Two suspension links of a mowing head move up and down either side of a fixed metal tongue, 5 mm thick and 58 mm wide, and need a soft stop at both ends of their travel. Take as datum a line across the tongue at mid-thickness, 3 mm back from its tip: at the top of travel the lower link's flat web comes to 7 mm from it, sloping 18 degrees, and at the bottom the upper link's web does, sloping 8 degrees. Side rails on the links leave 60.8 mm. A hanging head presses with about 90 N, more when it bounces, out in sun and wet. Yearly need: 500.

Both webs stop 7 mm from the same line but at different slopes. A round section, 14 mm in diameter, meets each of them squarely, so one piece serves both ends of the travel.

A 5 mm slot, open toward the tongue and ending 3 mm past the centre, lets the bumper slide on from the front, where glue can hold it. Above and below the tongue 4.5 mm of rubber remains to take the bounce.

The section is constant, so I have it extruded in EPDM, which stands weather, and cut it to 58 mm. That matches the tongue and leaves 1.4 mm to the link rails at each side. Spread over that length, 90 N is only 1.6 N per millimetre.

The model, in CadQuery:

```python
"""Link bumper."""

import cadquery as cq

TONGUE_T = 5
BUMPER_D = 14
BUMPER_L = 58

bumper = cq.Workplane("YZ").circle(BUMPER_D / 2).extrude(BUMPER_L / 2, both=True)

slot = (
    cq.Workplane("XY", origin=(0, -3, 0))
    .box(BUMPER_L, BUMPER_D + 3, TONGUE_T, centered=(True, False, True))
)

result = bumper.cut(slot)
```
